A driverless pallet truck carries its navigation scanner, screen and lamps on a mast with two uprights, 178 mm apart. Design the upright. Heights count from the base plate it stands on.

- The roof's underside is at 1,212.6 mm.
- **Foot:** a 20 mm cable plug comes up through the plate, 3 mm ahead of the upright's middle. Up to three cables of 5 mm must run hidden from there.
- **Inner side:** cables leave at 617 and 1,082 mm through bushes for 18 mm holes.
- **Outer side:** a light bar 54 mm wide, with M3 screws at 759 and 1,059 mm and its lead at 789 mm.
- **Rear:** the screen's cover, with M3 screws at 552 and 728 mm.

The head weighs about 5 kg, shared by both uprights, and the truck, when empty, brakes at up to about 3 m/s². The scanner should hardly nod. That makes 600 uprights a year, left and right together.

Hidden cables call for a tube, and the light bar for a broad outer face. A box section of 63.5 x 38.1 mm with 3 mm walls gives both. Inside, 57.5 x 32.1 mm is left, enough for the 20 mm plug and the cables.

The long side lies fore and aft, the way the truck brakes. There the section has 287,000 mm⁴. Half the head at 3 m/s² pushes with 7.5 N, and over 1,213 mm that bends the post by 0.07 mm.

The post is sawn to length from S235 section, then drilled and tapped, and welded to plate and roof. Each cable hole is cut in one wall only.

The screw holes for the screen's cover are the exception: they are in both the front and the rear wall. Turned half round, the same post then fits the other side, so the shop makes one part instead of a left and a right one.

The part in build123d (millimetres):

```python
"""Mast post. The left one; its +y wall carries the light bar."""

from build123d import *

T6 = 6.35
SIDES = (-1, 1)  # rear, front
X = Vector(1, 0, 0)
Y = Vector(0, 1, 0)
TOP_Z = 683
HEIGHT = 1902
MAST = (63.5, 38.1)
MAST_R = 5
MAST_WALL = 3
CONSOLE_SCREWS = (1235, 1411)
BAR_Z = (1436, 1748)
CAP_H = 12
MAST_WAYS = (1300, 1765)
GROMMET_D = 18
BAR_WAY = 1472


def aim(point, axis, across=None):
    """A place at the point whose z lies along the axis."""
    return Plane(origin=point, z_dir=axis, x_dir=across).location


def drill(places, d, depth):
    """Holes in the open part, each from its place down its z."""
    with Locations(*places):
        Cylinder(d / 2, depth, align=(Align.CENTER, Align.CENTER, Align.MAX), mode=Mode.SUBTRACT)


with BuildPart() as tube:
    with BuildSketch():
        RectangleRounded(*MAST, MAST_R)
        RectangleRounded(MAST[0] - 2 * MAST_WALL, MAST[1] - 2 * MAST_WALL, MAST_R - MAST_WALL, mode=Mode.SUBTRACT)
    extrude(amount=HEIGHT - T6 - TOP_Z)
    drill([aim((0, -MAST[1] / 2, z - TOP_Z), -Y) for z in MAST_WAYS], GROMMET_D, MAST_WALL)
    drill([aim((0, MAST[1] / 2, z - TOP_Z), Y) for z in (BAR_Z[0] + CAP_H / 2, BAR_Z[1] - CAP_H / 2)], 3, MAST_WALL)
    drill([aim((0, MAST[1] / 2, BAR_WAY - TOP_Z), Y)], 8.5, MAST_WALL)
    drill([aim((s * MAST[0] / 2, 0, z - TOP_Z), X * s) for s in SIDES for z in CONSOLE_SCREWS], 3, MAST_WALL)

result = tube.part
```
